Compressed air has to cross from a robot's wrist plate to whichever tool it picks up. Six of these seals do that in each plate, so 6,000 are needed a year.

- Plate side: plain round pocket, 5.8 mm across and 4.5 mm deep from the mating face, over a 2.5 mm air drilling.
- Tool side: flat-bottomed seat, 6.5 mm across and 1.6 mm deep from the tool's face. The faces meet metal to metal.
- Air up to 7 bar, flowing through a clear bore of at least 2 mm.
- All six together push the tool away, so closing force must be low.
- A fitter must be able to pull a worn one out and push a new one in by hand, with nothing else to undo.
- Wiped daily with alcohol.

Nothing may hold the seal but its pocket, so the rubber must grip by itself. The shank is 6.2 mm across for a 5.8 mm pocket, and air pressure inside presses it on harder.

Rubber does not compress, so it needs somewhere to go. The bore is 3.6 mm wide in the shank and closes to about 2.9 mm on fitting. Above the face it tapers to 2.4 mm; that 2 mm stays clear with the lip pressed is to be tested.

It stands 2.1 mm proud against a seat 1.6 mm deep, so the tool presses it by 0.5 mm. Only a thin tapered lip, 4.7 mm at its root and 3.5 mm at the tip, takes that squeeze, which keeps the force low. The collar below it is 1.1 mm high and stays clear of the seat's floor.

At 6,000 a year a simple compression mould pays. Nitrile suits compressed air; its life under the wipes is to be tested. The mould parts level with the mating face, and the bore's core stands in the lip's half and shuts off at the shank's end, so no flash lies on the lip. To come off, the 2.4 mm bore stretches over the core's 3.6 mm end, which rubber allows.

The model, in CadQuery:

```python
"""Air bushing. z = 0 is level with the mating face."""

import cadquery as cq

LEAD = 0.3  # chamfer at the shank's end, and radius on the rims of collar and lip
POCKET_L = 4.5
BUSHING_D, BUSHING_BORE = 6.2, 2.4
RELIEF_D = 3.6  # the bore is wider under the collar, as room for the rubber that pocket and tool displace
COLLAR_D, COLLAR_H = 5.8, 1.1
LIP_ROOT_D, LIP_D, LIP_H = 4.7, 3.5, 2.1


def turned(points):
    """A round piece about z, from the (radius, height) corners of half its section."""
    return cq.Workplane("XZ").polyline(points).close().revolve(360, (0, 0, 0), (0, 1, 0))


def air_way():
    """The bore of an air bushing."""
    return turned([
        (0, -POCKET_L), (RELIEF_D / 2, -POCKET_L), (RELIEF_D / 2, 0), (BUSHING_BORE / 2, COLLAR_H), (BUSHING_BORE / 2, LIP_H), (0, LIP_H),
    ])


bushing = turned([
    (0, -POCKET_L), (BUSHING_D / 2, -POCKET_L), (BUSHING_D / 2, 0), (COLLAR_D / 2, COLLAR_H),
    (LIP_ROOT_D / 2, COLLAR_H), (LIP_D / 2, LIP_H), (0, LIP_H),
])
bushing = bushing.cut(air_way())
bushing = bushing.faces("<Z").edges(cq.selectors.RadiusNthSelector(-1)).chamfer(LEAD)
bushing = (
    bushing.edges("%CIRCLE")
    .filter(lambda e: min(abs(2 * e.radius() - d) for d in (COLLAR_D, LIP_D)) < 1e-4)
    .fillet(LEAD)
)

result = bushing
```
